- Tilts a robot's tool ±110 degrees and houses the motor that turns it.
- Datum: tilt axis along y, middle of the fork; the tool points to −x.
- Fork: 77 mm between cheeks, closed 103 mm behind the axis. The far cheek has a zero notch 6 mm wide in its rim, straight below the axis; at zero tilt a pin lies in it and in the body's.
- Near side: a reducer's output, 62 mm across, its face at y = −34, with eight M4 threads on 46 mm. A 26 mm shaft stands 1 mm out of it. The fixed housing round it, 74 mm across, ends at y = −37.
- Far side: ball bearing, 65 mm outside, 7 wide, flush at y = 36.5. The cheek there is open during assembly.
- Front: a nose plate at x = −55 with a 56 mm spigot, four M4 screws on 52 × 60 mm.
- Rear: a hollow cover, 16 mm thick, four M3 screws on the same pattern.
- Motor: 40 mm square, 53.8 across its rounded corners, 102 long, from x = −42.5 rearward. Its lead comes out on the far side, reaches 27.5 mm from the motor's axis, and leaves through the ball bearing.
- Loads: 74 N m about the tilt axis, 33 about the tool's.
- 300 a year.

Two bores cross at right angles here, and their squareness sets the tool's direction. I mill the body from solid 6061, so both are cut in the same metal without a casting's draft or stock.

It is a barrel 108 mm across with a rectangular column through it, 64 mm high. The barrel carries the tilt bearings, the column the motor. The width of 73 mm leaves 2 mm to each cheek, and 0.5 mm to the reducer's housing, which stands out of the near one.

The motor's bore is 56 mm and runs right through, 105 mm long, so the motor goes in from the front with its nose plate. Above and below it 4 mm of wall remain.

On the near side a recess 2.5 mm deep centres the body on the reducer's output. The screws come from inside, through a 58 mm bore from the far side, and clamp a 5 mm wall. At peak each carries 74 / (8 × 0.023) = 400 N sideways, which friction holds. The far bore ends in the bearing's seat, a press fit 0.02 mm under size.

CAD program (CadQuery, mm):

```python
"""Tilting body."""

import math
import cadquery as cq

LEAD = 0.5  # lead-in chamfer of seats and spigots
BORED_PLAY = 0.03
TIGHT = 0.02  # a press fit's interference
NOTCH, NOTCH_RUN = (6, 4), 10  # zero notches, width and depth: at an axis's zero a pin lies in the two on either side of its joint
PITCH = {3: 0.5, 4: 0.7}
CLEAR = {4: 4.5}
WAVE_20 = dict(face=19, shaft=26, out_d=62, out_pcd=46, out_count=8)
WAVE_LEAD = 0.3
WAVE_5_Y = -53
WRIST_BEARING = dict(d=65, width=7)
BODY_R = 54
BODY_W = 73
COLUMN_H = 64
COLUMN_X = (-55, 50)
COLUMN_BLEND = 6.5
BODY_BORE, BODY_SIDE_BORE, BODY_WALL = 56, 58, 5
CORNER_PITCH = (52, 60)

BODY_RECESS = BODY_W / 2 + WAVE_5_Y + WAVE_20["face"]
WALL_Y = -BODY_W / 2 + BODY_RECESS + BODY_WALL  # inner face of the wall


def fit(d):
    """The seat for a bought spigot, H7."""
    return d + BORED_PLAY


def tap(places, size, depth):
    """A blind thread, drilled three pitches deeper."""
    thread = places.circle(size / 2).extrude(depth)
    drill = places.circle((size - PITCH[size]) / 2).extrude(depth + 3 * PITCH[size])
    return thread.union(drill)


# Round body with the column across it
x0, x1 = COLUMN_X
h = COLUMN_H / 2
xc = math.sqrt(BODY_R**2 - h**2)  # where the column meets the round
body = (
    cq.Workplane("XZ")
    .moveTo(x0, -h)
    .lineTo(-xc, -h)
    .threePointArc((0, -BODY_R), (xc, -h))
    .lineTo(x1, -h)
    .lineTo(x1, h)
    .lineTo(xc, h)
    .threePointArc((0, BODY_R), (-xc, h))
    .lineTo(x0, h)
    .close()
    .extrude(BODY_W / 2, both=True)
    .edges("|Y")
    .filter(lambda e: abs(math.hypot(e.Center().x, e.Center().z) - BODY_R) < 0.01)
    .fillet(COLUMN_BLEND)
)

# Bore along the column
r = BODY_BORE / 2
column_bore = (
    cq.Workplane("XY")
    .polyline([(x0, 0), (x0, r + LEAD), (x0 + LEAD, r), (x1, r), (x1, 0)])
    .close()
    .revolve(360, (0, 0, 0), (1, 0, 0))
)

# Far side: bearing seat and side bore
y = BODY_W / 2
r = (WRIST_BEARING["d"] - TIGHT) / 2
shoulder = y - WRIST_BEARING["width"]
far_bore = (
    cq.Workplane("XY")
    .polyline([
        (0, y), (r + LEAD, y), (r, y - LEAD), (r, shoulder),
        (BODY_SIDE_BORE / 2, shoulder), (BODY_SIDE_BORE / 2, WALL_Y), (0, WALL_Y),
    ])
    .close()
    .revolve(360, (0, 0, 0), (0, 1, 0))
)

# Near side: drive seat and shaft clearance
y = -BODY_W / 2
r = fit(WAVE_20["out_d"]) / 2
r_shaft = (WAVE_20["shaft"] + 4) / 2
floor = y + BODY_RECESS
near_bore = (
    cq.Workplane("XY")
    .polyline([
        (0, y), (r + WAVE_LEAD, y), (r, y + WAVE_LEAD), (r, floor),
        (r_shaft, floor), (r_shaft, floor + 1.5), (0, floor + 1.5),
    ])
    .close()
    .revolve(360, (0, 0, 0), (0, 1, 0))
)

body_holes = (
    cq.Workplane("XZ", origin=(0, WALL_Y, 0))
    .polarArray(WAVE_20["out_pcd"] / 2, 0, 360, WAVE_20["out_count"])
    .circle(CLEAR[4] / 2)
    .extrude(BODY_WALL)
)

drive_corners = cq.Workplane("YZ", origin=(x0, 0, 0)).rarray(CORNER_PITCH[1], CORNER_PITCH[0], 2, 2)
rear_corners = cq.Workplane("ZY", origin=(x1, 0, 0)).rarray(CORNER_PITCH[0], CORNER_PITCH[1], 2, 2)

# A zero notch, from the rim outward
notch = (
    cq.Workplane("XZ", origin=(0, BODY_W / 2, -BODY_R - NOTCH_RUN / 2))
    .slot2D(NOTCH_RUN + NOTCH[0], NOTCH[0], 90)
    .extrude(NOTCH[1])
)

result = (
    body.cut(column_bore)
    .cut(far_bore)
    .cut(near_bore)
    .cut(body_holes)
    .cut(tap(drive_corners, 4, 9))
    .cut(tap(rear_corners, 3, 8.5))
    .cut(notch)
)
```
